- When a wafer rotor turns over slowly, its carriers would drop off their guides. This part catches them by the side rail.
- Datum: the rotor's axis, carriers upright.
- It is fixed in the inner side of a 25 mm tube with a 2 mm wall, through a 4 mm hole. The tube's centre is at radius 142, 16° above horizontal, and the part points at the axis.
- The rail's top is 30 mm above the axis and reaches from 111 to 123 mm out. It slides past lengthwise during loading.
- Keep 0.5 to 1 mm above the rail when cold; it is PFA and grows nearly 0.3 mm when hot.
- A full carrier weighs 23 N and rests on six of these.
- Deionised water, 80 °C, no crevice left open.
- 1,200 a year.

The load is only about 4 N each, so position matters more than strength. A 6 mm pin standing 10 mm out of the tube puts the centre of its round tip at radius 122.5. The tip's lowest point is then 30.8 mm above the axis, 0.8 mm over the rail, and about 0.5 mm when the rail is hot.

The tip is a full hemisphere. The pin comes in at 16° to the rail's top, so a square end would meet it with an edge, and the carrier has to slide past on loading.

A 3.9 mm spigot, as long as the tube's wall is thick, locates the pin in its hole, and the shoulder sets its height before welding. At 1,200 a year it suits turning from 316L bright bar: round the tip, plunge the spigot, part off.

CAD program (CadQuery, mm):

```python
"""Hold down pin. Its shoulder lies on z = 0, against the tube, and +Z points to the rotor's axis."""

import cadquery as cq

TUBE_WALL = 2  # the spigot is as long as this wall is thick
PIN_D = 6
PIN_L = 10
PIN_SPIGOT = 3.9

pin = (
    cq.Workplane("XY")
    .circle(PIN_D / 2)
    .extrude(PIN_L - PIN_D / 2)
    .faces(">Z")
    .workplane()
    .sphere(PIN_D / 2, angle1=0)
    .faces("<Z")
    .workplane()
    .circle(PIN_SPIGOT / 2)
    .extrude(TUBE_WALL)
)

result = pin
```
